A pressure switch that tells when an etch chamber is back at room pressure has to stand upright beside a horizontal vacuum stub, and this part joins the two and keeps plasma from reaching the switch. The stub ends in an M8 x 1 stud, 7 long, with an O-ring 8.5 x 2 under its shoulder, a hexagon of 14; measured from that shoulder, the switch's axis is 34 further along and its seat 11 above the stub's axis, with an M10 x 1 stud, 7 long, and an O-ring 11 x 2. The stub's other end is a KF16 flange, so with its clamp slack it can be turned until the switch stands upright. Inside are vacuum down to 1e-6 mbar and traces of fluorine gases, outside is room air, and the yearly need is 30.

Two threaded joints at a right angle, both vacuum tight, are wanted in one small body. It is turned from 316L bar, which stands the gases; the hexagon, the flats and the switch's port are then milled, and the whole is electropolished.

The way through is only 3 across for about 21 of its length, and then turns upward into a hole of 9. Plasma has no straight path to the switch.

The head is 28 across, with flats 11 above and below the axis. At that height the flat is 17.3 wide, which just holds the 15.2 recess for the larger O-ring. Both recesses are 1.5 deep, so a cord of 2 is squeezed by 25% when the shoulders meet metal. Threads 8.5 deep let the 7 long studs seat without bottoming.

Toward the stub the body is a hexagon of 19, to hold it with a spanner while the joint is tightened.

CAD program (build123d, mm):

```python
"""Switch elbow. Its narrow way keeps the plasma from the pressure switch.

Z (UP below) runs along the stub's axis, away from the stub, whose shoulder lies at z = 44; the switch stands toward +Y.
"""

from build123d import *

UP = (0, 0, 1)
RIGHT = (1, 0, 0)
FRONT = (0, -1, 0)
ON_BASE = (Align.CENTER, Align.CENTER, Align.MIN)
SEAL_GROOVE = {2: (2.7, 1.5), 3: (4, 2.3), 3.5: (4.6, 2.6), 4: (5.2, 3), 5: (6.5, 3.8)}  # cord: width, depth
SOCKET_PLAY = 0.2
ELBOW_AT, ELBOW_UP, ELBOW_D, ELBOW_FLATS, ELBOW_HEAD = 78, 11, 28, 19, (66, 90)
GAUGE_HEX = (29, 44)
GAUGE_THREAD = (8, 1)
GAUGE_BORE = 3
STUB_THREAD = (10, 1)
STUB_TAPPED = 8.5
GUIDE_SEAL = (8.5, 2)
STUB_SEAL = (11, 2)


def facing(point, way):
    """A place whose z runs along way; on upright faces its x lies level."""
    return Plane(point, RIGHT if way[2] else (-way[1], way[0], 0), way).location


def block(x0, x1, y0, y1, z0, z1, r=0, mode=Mode.ADD):
    with BuildSketch(Plane.XY.offset(z0)) as plan:
        with Locations(((x0 + x1) / 2, (y0 + y1) / 2)):
            RectangleRounded(x1 - x0, y1 - y0, r) if r else Rectangle(x1 - x0, y1 - y0)
    extrude(plan.sketch, z1 - z0, mode=mode)


def slab(length, width, z0, z1, r=0, mode=Mode.ADD):
    block(-length / 2, length / 2, -width / 2, width / 2, z0, z1, r, mode)


def disc(d, z0, z1, mode=Mode.ADD):
    with Locations((0, 0, z0)):
        Cylinder(d / 2, z1 - z0, align=ON_BASE, mode=mode)


def bore(d, z0, z1):
    disc(d, z0, z1, Mode.SUBTRACT)


def hexagon(flats, z0, z1, mode=Mode.ADD):
    with BuildSketch(Plane.XY.offset(z0)) as plan:
        RegularPolygon(flats / 2, 6, major_radius=False)
    extrude(plan.sketch, z1 - z0, mode=mode)


def drill(points, way, d, depth):
    with Locations(*[facing(p, way) for p in points]):
        Cylinder(d / 2, depth, align=ON_BASE, mode=Mode.SUBTRACT)


def tap(points, way, size, depth):
    """Tapped holes, drawn at the thread's major diameter."""
    drill(points, way, size, depth)


def sealed_port(point, way, thread, seal):
    """The thread for a screw-in stud, and the gland for the O-ring under its shoulder."""
    tap([point], way, thread[0], STUB_TAPPED)
    drill([point], way, seal[0] + 2 * seal[1] + SOCKET_PLAY, SEAL_GROOVE[seal[1]][1])


start, top = GAUGE_HEX[1], (0, ELBOW_UP, ELBOW_AT)
with BuildPart() as elbow:
    disc(ELBOW_D, *ELBOW_HEAD)
    slab(2 * ELBOW_D, 2 * ELBOW_UP, *ELBOW_HEAD, mode=Mode.INTERSECT)
    hexagon(ELBOW_FLATS, start, ELBOW_HEAD[0])
    sealed_port((0, 0, start), UP, GAUGE_THREAD, GUIDE_SEAL)
    sealed_port(top, FRONT, STUB_THREAD, STUB_SEAL)
    drill([top], FRONT, STUB_THREAD[0] - STUB_THREAD[1], ELBOW_UP + GAUGE_BORE)
    bore(GAUGE_BORE, start, ELBOW_AT)

result = elbow.part
```
